Background: in a robot's wrist, the drive for the tilting joint turns a right angle from the forearm's axis to a short cross shaft. This gear sits on the cross shaft. Distances are measured from the crossing point of the axes.

1. It meshes 1:1 with a gear of 24 teeth, module 1.5, with stub teeth.
2. The cross shaft measures 8.01 mm and ends 14.5 mm from the crossing point.
3. A ball bearing, 8 × 16 × 5 mm, begins at 22 mm. The gear stops against its inner ring, which is 10.5 mm across, and may not touch the outer ring or the 40 mm sleeve around it.
4. A second, smaller gear pair turns inside this one. It sweeps 12.9 mm from the crossing point.
5. Peak torque is 0.7 N m at 3,000 rpm, in grease.
6. There is no access for a screw once the shaft is in its sleeve.
7. 400 a year.

The inner gear pair sets the front of this one. I cut the teeth off at 14.2 mm, which leaves 1.3 mm beside the gears that turn within.

Since no screw can be reached, the gear is pressed on. Its bore is 7.98 mm, 0.03 mm under the shaft. Over 7.5 mm of length that grips with roughly 30 N m by calculation. Even a small part of it is ample for 0.7 N m, so a key is not needed.

Behind the teeth a 30 mm hub stiffens the disc and ends at 21.4 mm. Only a 10.5 mm collar goes on to 22 mm, so the gear touches the bearing's inner ring and clears outer ring and sleeve by 0.6 mm.

The gear is 16MnCr5: a turned blank with 24 teeth milled straight toward the crossing point, case-hardened for wear, and its bore ground to hold the press fit.

The part in build123d (millimetres):

```python
"""Large mitre gear."""

import math
from dataclasses import dataclass
from build123d import *

SEAL_LEAD = 20
HUB_GRIP = 0.02  # off the bore of a hub that shares its shaft with a bearing
PRESSURE_ANGLE, BACKLASH = 20, 0.08


def machine(*features):
    """Cuts features from the part that is being built."""
    if features:
        add([solid for feature in features for solid in feature.solids()], mode=Mode.SUBTRACT)


def half_section(points):
    return Face(Wire.make_polygon([(r, 0, z) for r, z in points]))


@dataclass
class Turned:
    """A turned shape along z: outside and bore as runs of (diameter, up to z) from start. Outer corners are chamfered."""
    start: float
    outside: list
    bore: list = ()
    chamfer: float = 0.5
    cones: tuple = ()  # (diameter, z, height): outer corners that a seal's lip rides up

    def points(self):
        def run(steps):
            begins = [self.start] + [z for _, z in steps]
            return [p for (d, z), z0 in zip(steps, begins) for p in (Vector(d / 2, z0), Vector(d / 2, z))]

        sharp, points = run(self.outside) + run(self.bore or [(0, self.outside[-1][1])])[::-1], []
        for a, b, c in zip(sharp[-1:] + sharp, sharp, sharp[1:] + sharp[:1]):
            size = min(self.chamfer, 0.4 * (b - a).length, 0.4 * (c - b).length)
            convex = b.X > 0 and (b - a).cross(c - b).Z > 0 and size > 0.15
            if rise := next((height for d, z, height in self.cones if b == Vector(d / 2, z)), 0):
                points += [b + (p - b).normalized() * (rise if p.Y == b.Y else rise / math.tan(math.radians(SEAL_LEAD))) for p in (a, c)]
            else:
                points += [b + (p - b).normalized() * size for p in (a, c)] if convex else [b]
        return [(p.X, p.Y) for p in points]

    def section(self):
        return half_section(self.points())


def half_tooth(module, teeth, radius):
    """Half the angle of an involute tooth at a radius, in degrees."""
    pitch = module * teeth / 2
    rolls = [math.acos(min(1, pitch * math.cos(math.radians(PRESSURE_ANGLE)) / r)) for r in (pitch, radius)]
    at_pitch, here = [math.tan(a) - a for a in rolls]
    return math.degrees((math.pi * module / 2 - BACKLASH) / (2 * pitch) + at_pitch - here)


SMALL_BEARING = (8, 16, 5)
MITRE_BACK = 22
MITRE_MODULE, SMALL_MITRE_TEETH, LARGE_MITRE_TEETH = 1.5, 16, 24  # stub teeth
MITRE_ADDENDUM, MITRE_DEDENDUM = 0.8 * MITRE_MODULE, MITRE_MODULE
MITRE_FRONT = {SMALL_MITRE_TEETH: 8.6, LARGE_MITRE_TEETH: 14.2}
LARGE_MITRE = (LARGE_MITRE_TEETH, [(30, MITRE_BACK - 0.6), (10.5, MITRE_BACK)], [(SMALL_BEARING[0] - HUB_GRIP, MITRE_BACK)])


def mitre_point(teeth, height, across=0):
    """A point on the heel of a mitre gear, that high over the pitch cone."""
    pitch = MITRE_MODULE * teeth / 2
    return Vector(pitch + height / math.sqrt(2), across, pitch - height / math.sqrt(2))


def mitre_flank(teeth):
    """Three points on one flank of a tooth gap at the heel, from the root up."""
    virtual = teeth * math.sqrt(2)
    pitch = MITRE_MODULE * virtual / 2
    heights = (-MITRE_DEDENDUM, 0, MITRE_ADDENDUM + 0.2)
    return [mitre_point(teeth, h, (pitch + h) * math.tan(math.radians(180 / virtual - half_tooth(MITRE_MODULE, virtual, pitch + h))) + 0.02) for h in heights]


def mitre_blank(teeth, hub, bore):
    front, tip, heel = MITRE_FRONT[teeth], mitre_point(teeth, MITRE_ADDENDUM), mitre_point(teeth, -MITRE_DEDENDUM - 1)
    body = Turned(front, [(2 * tip.X, heel.Z), *hub], bore, 0.3).points()
    return [(tip.X * front / tip.Z, front), (tip.X, tip.Z), *body[2:]]


def mitre_gear(teeth, hub, bore, *features):
    """A straight mitre gear with its apex at the origin. A gap lies along +X."""
    left = mitre_flank(teeth)
    right = [Vector(p.X, -p.Y, p.Z) for p in left]
    ends = [Wire([Edge.make_three_point_arc(*[p * f for p in left]), Edge.make_line(left[2] * f, right[2] * f),
                  Edge.make_three_point_arc(*[p * f for p in right[::-1]]), Edge.make_line(right[0] * f, left[0] * f)]) for f in (0.55, 1.25)]
    with BuildPart() as gear:
        revolve(half_section(mitre_blank(teeth, hub, bore)), Axis.Z)
        with PolarLocations(0, teeth):
            add(Solid.make_loft(ends, ruled=True), mode=Mode.SUBTRACT)
        machine(*features)
    return gear.part


result = mitre_gear(*LARGE_MITRE)
```
